- Job: carries the toothed belt of a stair climber's track where stair noses press on it from below, and keeps the belt from wandering sideways.
- Datum: the drive axle for lengths, the flat underside of the supporting beam for depths. The beam is 60 mm wide and runs from 47.5 to 708 mm.
- Belt: 45 mm wide. Tooth tips run 8.15 mm below the beam, tooth roots 10.65 mm, and the belt's back, where the noses touch, 16 mm.
- Drive pulley: radius 43.7 mm, axis at 0, 33 mm above the beam's underside.
- Knee roller: flange radius 34 mm, axis at 748 mm, 22 mm above the underside.
- Load: up to 755 N on one nose, moving along the full length; the belt has nylon-faced teeth and runs at 107 mm/s.
- Wet, gritty shoes and floors.
- 1200 a year.

The belt slides under load, so I want a low-friction plastic that ignores water. HDPE strip does this, and sawing and milling need no mould for a piece 687 mm long. That length leaves about 2.3 mm to the pulley and to the roller's flange, so little of the belt is unsupported.

The floor is 8 mm thick, just clear of the tooth tips. Even if one 3.5 × 45 mm tooth took all 755 N, the pressure would be 4.8 MPa; over a screw, where the 15.2 mm wide countersink leaves 29.8 mm of the tooth bearing, it would be 7.2 MPa. HDPE yields at about 25 MPa. A 46 mm groove between 4 mm lips guides the belt's edges; the lips end 4 mm above the noses. At each end the floor falls away by 4 mm over 16 mm, so that teeth run in without catching.

Five countersunk M5 screws hold the strip. Their heads lie 2 mm below the floor, which allows for wear, and 3.1 mm of plastic remains under them.

The model, in build123d:

```python
"""Track guide, drawn upside down: x runs from the drive axle, z = 0 lies on the beam's underside and z points to the floor."""

from build123d import *

TRACK_WIDTH = 45
GUIDE_SPAN = (32, 719)
GUIDE_SCREWS = (68, 216, 364, 512, 660)
GUIDE_T, GUIDE_LIP, GUIDE_WEAR = 8, 4, 2
GUIDE_LEAD = (16, 4)
SUNK_HEAD = 2.24
CLEAR = {3: 3.4, 4: 4.5, 5: 5.5, 6: 6.6, 8: 9}


def turned(profile):
    """A body of revolution about z from its (radius, z) corners."""
    with BuildPart() as body:
        with BuildSketch(Plane.XZ):
            Polygon(*profile, align=None)
        revolve(axis=Axis.Z)
    return body.part


def sunk(at, along, size, depth, under=0):
    """A countersunk clearance hole for an ISO 10642 screw whose head lies so far under the face, to cut away."""
    head, r = size * SUNK_HEAD / 2 + under, CLEAR[size] / 2
    return Plane(at, z_dir=along).location * turned([(0, -1), (head, -1), (head, 0), (r, head - r), (r, depth), (0, depth)])


GUIDE_WIDTH, GUIDE_GROOVE = TRACK_WIDTH + 5, TRACK_WIDTH + 1
span = GUIDE_SPAN
screws = GUIDE_SCREWS

(start, end), high, tip = span, GUIDE_T + GUIDE_LIP, GUIDE_T - GUIDE_LEAD[1]
ramp = (high - tip) * GUIDE_LEAD[0] / GUIDE_LEAD[1]
with BuildPart() as strip:
    with BuildSketch(Plane.XZ):
        Polygon((start, 0), (end, 0), (end, tip), (end - ramp, high), (start + ramp, high), (start, tip), align=None)
    extrude(amount=GUIDE_WIDTH / 2, both=True)
    with Locations((span[0], 0, GUIDE_T)):
        Box(span[1] - span[0], GUIDE_GROOVE, GUIDE_LIP, align=(Align.MIN, Align.CENTER, Align.MIN), mode=Mode.SUBTRACT)
    add([sunk((x, 0, GUIDE_T), (0, 0, -1), 5, GUIDE_T, GUIDE_WEAR) for x in screws], mode=Mode.SUBTRACT)

result = strip.part
```
